- A robot vacuum's suction slot ends 10 mm above the floor. This part must bring the suction down to it.
- Datum: slot's centre, y rearward, z from the floor. The robot drives toward -y.
- Air: 2.5 l/s through a port of 60 x 6.5 mm above.
- Chassis: plate from z 10 to 12, with an opening of 62.4 x 9.2 mm.
- A collar above the plate clamps down to z 13.0, over an area of 66 x 12.5 mm round the port.
- Crumbs about 3 mm high must get in from the front.
- Strips 5 mm high pass underneath, in both directions, without damage to part or floor.
- 100,000 a year, fitted without glue.

Anything that reaches the floor here is hit by every strip, so it must fold and spring back. That calls for a soft TPE, injection moulded in one piece.

Two blades hang through the opening, each 62 mm long and 1.2 mm thick at the root. The rear one ends 0.3 mm above the floor and closes the way behind. The front one ends at 3.2 mm and lets crumbs in. The ends stay open. The air thus has 62 x 3.2 + 2 x 6.5 x 10 = 328 mm², which gives 7.6 m/s along the floor.

One degree of draft thins the rear blade to about 0.8 mm at its tip, which keeps its edge soft.

A flange 1.2 mm thick and 3 mm wide round the port lies on the chassis. The collar leaves it 1.0 mm, and this squeeze of 0.2 mm both holds and seals it.

The part in OpenSCAD (millimetres):

```openscad
// Inlet lip. A soft nozzle that brings the slot down to the floor: the air comes in under the apron and at the two ends.

$fn = 96;

WALL = 2;  // shell, lid and chassis
DRAFT = 1;
SIDES = [1, -1];  // rear, front
BELLY_Z = 10;  // floor clearance
FLOOR_Z = BELLY_Z + WALL;
PORT_L = 60;
PORT_W = 6.5;
PORT_ROUND = 3;
LIP_L = 62;
LIP_T = 1.2;
LIP_FOOT = 3;
LIP_Z = 0.3;
APRON_Z = 3.2;
eps = 0.01;

module oblong(width, length, radius) {
    offset(r = radius)
        square([width - 2 * radius, length - 2 * radius], center = true);
}

// A centred block, true to size at z = 0, hanging down by depth with its sides leaning in.
module hanging_block(width, length, depth, draft = DRAFT) {
    inset = depth * tan(draft);
    mirror([0, 0, 1])
        linear_extrude(height = depth, scale = [1 - 2 * inset / width, 1 - 2 * inset / length])
            square([width, length], center = true);
}

module port() {
    oblong(PORT_L, PORT_W, PORT_ROUND);
}

module lip() {
    translate([0, 0, FLOOR_Z])
        difference() {
            linear_extrude(height = LIP_T)
                oblong(PORT_L + 2 * LIP_FOOT, PORT_W + 2 * LIP_FOOT, 3);
            translate([0, 0, -eps])
                linear_extrude(height = LIP_T + 2 * eps)
                    port();
        }

    edges = [LIP_Z, APRON_Z];
    for (i = [0, 1])
        translate([0, SIDES[i] * (PORT_W + LIP_T) / 2, FLOOR_Z])
            hanging_block(LIP_L, LIP_T, FLOOR_Z - edges[i]);
}

lip();
```
